An outrunner motor must be fixed to a nylon bracket that softens if the motor's hot end touches it. Design the piece between them. It stands across the propeller's wash, and the motor is cooled by air drawn through its own front openings.

Everything is measured from the motor's axis. The motor is 35 mm across, with a 4 mm shaft that passes forwards through your part. Its M3 threads are 25 mm apart along the line of the support tube and 19 mm apart across it. Four 6 mm air openings lie on a 24 mm circle, midway between the threads. The bracket has a 39 mm hole round the motor and takes M3 screws at 38 mm radius, one in line with the tube and two at 120° either side.

The propeller pulls forwards with 11 N, and the motor's torque peaks at 0.23 N·m. Make it light. Four a year.

The piece has to carry heat as well as thrust, so it is metal: 2 mm 6061-T6 sheet, laser-cut and tumbled to take off the edges. Everything it needs can be cut from the flat. At 1.9 mm the plate would be 5% lighter and still strong enough, but that is not a stock thickness.

A 42 mm disc covers the motor's face. Three 14 mm wide arms reach the screws at 38 mm radius. Only they and the rim of the disc meet the nylon, and the motor itself touches metal alone. The arms also shed heat into the wash.

Four 6 mm holes repeat the motor's air openings, and an 8 mm hole clears the shaft. The narrowest web left between any two holes is about 3.9 mm.

Thrust is shared by the three arms, 3.7 N each. At the disc's edge, 17 mm from the screw, that gives 3.7 × 17 / 9.3 mm³ = 7 MPa, so strength is no issue.

CAD program (CadQuery, mm):

```python
"""Motor plate. The motor is screwed to it metal on metal; it stands in the propeller's wash and lets that through to the windings."""

import math

import cadquery as cq

CLEAR_M3 = 3.2
PLATE_THICK, PLATE_D, PLATE_BORE, PLATE_ARM, PLATE_VENT_D, PLATE_VENT_PCD = 2, 42, 8, 14, 6, 24
ARM_ANGLES = (60, 300)
CLIP_ANGLE = 180
SOCKET_SCREW = 38
MOTOR_CROSS = (25, 19)
BOTH = (-1, 1)
MOTOR_HOLES = [*[(s * MOTOR_CROSS[0] / 2, 0) for s in BOTH], *[(0, s * MOTOR_CROSS[1] / 2) for s in BOTH]]
FOOT_ANGLES = (*ARM_ANGLES, CLIP_ANGLE)
PLATE_SCREWS = [
    (SOCKET_SCREW * math.cos(math.radians(angle)), SOCKET_SCREW * math.sin(math.radians(angle)))
    for angle in FOOT_ANGLES
]

plate = cq.Workplane("XY").circle(PLATE_D / 2).extrude(PLATE_THICK)

arm = (
    cq.Workplane("XY")
    .center(SOCKET_SCREW / 2, 0)
    .slot2D(SOCKET_SCREW + PLATE_ARM, PLATE_ARM)
    .extrude(PLATE_THICK)
)
for angle in FOOT_ANGLES:
    plate = plate.union(arm.rotate((0, 0, 0), (0, 0, 1), angle))

plate = (
    plate.faces(">Z")
    .workplane(origin=(0, 0, 0))
    .hole(PLATE_BORE)
    .pushPoints(MOTOR_HOLES + PLATE_SCREWS)
    .hole(CLEAR_M3)
    .polarArray(PLATE_VENT_PCD / 2, 45, 360, 4)
    .hole(PLATE_VENT_D)
)

result = plate
```
